- End piece of a fuse tube; links it to a pivoting carrier and gives a latch something to hold.
- Datum: tube axis, level with the carrier's hinge pin. The tube is 25.4 across and ends 13.5 below; it is glued in and cross-pinned at datum level by two 3 mm pins, 8 long, outer ends 17 from the axis.
- Hinge pin: 6 mm, 32 long, 27.5 behind the axis, fixed in a carrier nose 24 wide. This part turns on the pin's ends.
- The carrier's flat front face, 24.5 behind the axis and reaching 10 below the pin, must meet a stop when closed.
- The latch pushes rearward with up to 145 N, 29.6 behind and 21 below the datum, through two edges 1.5 thick and 23.7 apart.
- Hanging open, the lower end face strikes a steel edge on its front side.
- Hot gas passes below; outdoors. 100,000 a year.

Sleeve, ears, stop and latch toe all point different ways, which suits an investment casting; a side core forms the space over the toe. CuAl10 bronze stands the weather without a coating.

The sleeve is 20 mm long and bored 25.7, leaving 0.15 mm of glue all round. Bosses 8 mm across give the cross pins their length.

Two ears, 24.6 mm apart and 3.7 thick, straddle the carrier's nose. Their 6.3 mm holes turn on the pin. Just below them a bar 6 mm thick meets the carrier's front face and stops the joint.

From the bar a shelf 2.8 mm thick runs rearward, and from its end hangs the toe, 26.5 wide and 3 thick at its round tip. The latch loads the toe 8.9 mm below the middle of the shelf: 145 × 8.9 / 34.6 mm³ = 37 MPa in the shelf, averaged over its width. The bar's two ends, each 6 by 3.2 mm where they join the ears, lie 14 mm above the load and take more: 145 × 14 / 38.4 mm³ = 53 MPa. The cast bronze yields at about 180 MPa. At the front a 9 mm wide lug thickens the sleeve wall where the end strikes the steel edge.

The model, in build123d:

```python
"""Lower ferrule. Origin on the tube's axis, level with the toggle pin (the hinge pin); +x points to the rear, +y down.

TUBE_X, TOGGLE, FOOT_X, FOOT_Y and TOE are measured from the latch's own pin, 51 behind the tube's axis and 18.5 below the toggle pin.
"""

from build123d import *

TUBE_X = -51
TUBE_D = 25.4
GLUE = 0.15
FERRULE_D = 32
BOSS_Z = 17
PIN_D = 3
TOGGLE = (-23.5, -18.5)
EAR_HOLE = 6.3
LOWER_TOP, LOWER_END, EAR_H, EAR_IN, LOWER_BOSS_D = -13, 7, 14, 12.3, 8
LUG_W, LUG = 9, ((-13.5, 6.5, 1.4), (-17, 6.5, 1.4), (-19, -10, 20), (-18.5, -30, 2.2), (-13.5, -30, 2.2))
FOOT_X, FOOT_T, FOOT_Y = -26.5, 6, -7.8  # the bar that stops the toggle
TOE, TOE_R, TOE_T, TOE_W = (-20, 2), 1.5, 2.8, 26.5  # the latch catches this toe, and the line of its push passes near the latch's own pin and far from the toggle pin
MIN_Z = (Align.CENTER, Align.CENTER, Align.MIN)


def outline(corners):
    """A face from corners (x, y) or (x, y, radius)."""
    with BuildSketch() as sketch:
        Polygon(*[c[:2] for c in corners], align=None)
        for x, y, *radius in corners:
            if any(radius):
                fillet(sketch.vertices().sort_by_distance((x, y, 0))[0], radius[0])
    return sketch.sketch


def mirrored(half):
    """Corners of a shape that is symmetric about its first axis."""
    return (*half, *[(c[0], -c[1], *c[2:]) for c in reversed(half)])


def across(y):
    """The plane square to y, with local x along x and its normal toward +y."""
    return Plane((0, y, 0), x_dir=(1, 0, 0), z_dir=(0, 1, 0))


def bore(plane, d, length, at=(0, 0), mode=Mode.SUBTRACT):
    """A round hole, or with Mode.ADD a round boss, that runs from a plane along its normal."""
    with Locations(plane * Pos(*at)):
        Cylinder(d / 2, length, align=MIN_Z, mode=mode)


EAR_X = TOGGLE[0] - TUBE_X
TOE_SIDE = ((FOOT_X - FOOT_T, FOOT_Y - 1), (FOOT_X, FOOT_Y - 1), (FOOT_X, FOOT_Y), (TOE[0] + TOE_R + 1, FOOT_Y, 2), (TOE[0] + TOE_R, TOE[1]), (TOE[0] - TOE_R, TOE[1]),
            (TOE[0] - TOE_R, FOOT_Y + TOE_T, 1), (FOOT_X - FOOT_T, FOOT_Y + TOE_T, 2))
drilled = True

with BuildPart() as ferrule:
    with BuildSketch():
        add(outline(mirrored(((0, EAR_H / 2), (EAR_X + EAR_H / 2, EAR_H / 2, EAR_H / 2 - 0.1)))))
    extrude(amount=FERRULE_D / 2, both=True)
    fillet([e for e in ferrule.edges() if abs(e.center().Z) > EAR_IN and e.center().X > 1], 1)
    Box(4 * EAR_X, 2 * EAR_H, 2 * EAR_IN, mode=Mode.SUBTRACT)
    with BuildSketch():
        add(outline(((0, LOWER_TOP), (FERRULE_D / 2 - 0.2, LOWER_TOP, 1.2), (FERRULE_D / 2 - 0.2, LOWER_END), (0, LOWER_END))))
    revolve(axis=Axis.Y)
    with BuildPart(mode=Mode.PRIVATE) as lug:
        with BuildSketch():
            add(outline(LUG))
        extrude(amount=LUG_W / 2, both=True)
        fillet(lug.edges().group_by(Axis.Z)[0] + lug.edges().group_by(Axis.Z)[-1], 1.2)
    add(lug.part)
    with Locations((FOOT_X - TUBE_X, EAR_H / 2 - 0.5)):
        Box(FOOT_T, FOOT_Y - TOGGLE[1] - EAR_H / 2 + 0.5, FERRULE_D - 1, align=(Align.MAX, Align.MIN, Align.CENTER))
    with BuildSketch(Pos(-TUBE_X, -TOGGLE[1])):
        add(outline(TOE_SIDE))
        with Locations(TOE):
            Circle(TOE_R)
    extrude(amount=TOE_W / 2, both=True)
    bore(Plane.XY.offset(-BOSS_Z), LOWER_BOSS_D, 2 * BOSS_Z, mode=Mode.ADD)
    bore(across(LOWER_TOP), TUBE_D + 2 * GLUE, LOWER_END - LOWER_TOP)
    if drilled:
        bore(Plane.XY.offset(-BOSS_Z), PIN_D, 2 * BOSS_Z)
        bore(Plane.XY.offset(-BOSS_Z), EAR_HOLE, 2 * BOSS_Z, (EAR_X, 0))

result = ferrule.part
```
